- Needed: 200,000 a year, one in each end of a shielded data cable.
- Job: sit on the cable's soft Ø6 jacket and bear the squeeze of a crimp, so that the eight pairs inside aren't crushed.
- The cable's braid, 0.25 mm thick, folds back over it. A ring 6 mm long is then crimped on top, to a round bore of 6.9 mm, and should leave the braid 0.15 mm thick.
- A pull of 125 N on the cable passes through the braid. Behind the ring stands a housing wall with a 6.2 mm hole, which stops ring and sleeve.
- Temperature 0 to 70 °C.

The bore and the squeezed braid leave (6.9 − 2 × 0.15 − 6) / 2 = 0.3 mm for the wall. That calls for a stiff metal. Stainless steel 304 strip, blanked and wrapped round a mandrel, gives the thickness straight from stock, where a turned tube would need a thin wall cut all round.

The seam stays open by 0.1 mm. When the crimp closes it, the diameter shrinks by only 0.1 / π = 0.03 mm, and the sleeve then carries the load as a closed hoop. At a friction of 0.2 the pull needs 5.4 MPa on the braid, which puts about 5.4 × 3.3 / 0.3 = 59 MPa in the wall; a harder crimp raises it in proportion.

It is 5.5 mm long, so it fits within the ring's 6 mm. Its edge overlaps the housing wall by 0.2 mm all round and shares the pull with the ring.

The part in CadQuery (millimetres):

```python
"""Sleeve. A rolled ring on the jacket. The braid folds back over it, and it bears the crimp, so that the pairs aren't crushed."""

import cadquery as cq

CABLE_D = 6
SLEEVE_L, SLEEVE_T, SLEEVE_SLIT = 5.5, 0.3, 0.1

slit = (
    cq.Workplane("YZ")
    .center(0, -CABLE_D / 2)
    .rect(SLEEVE_SLIT, CABLE_D)
    .extrude(SLEEVE_L)
)

sleeve = (
    cq.Workplane("YZ")
    .circle(CABLE_D / 2 + SLEEVE_T)
    .circle(CABLE_D / 2)
    .extrude(SLEEVE_L)
    .cut(slit)
)

result = sleeve
```
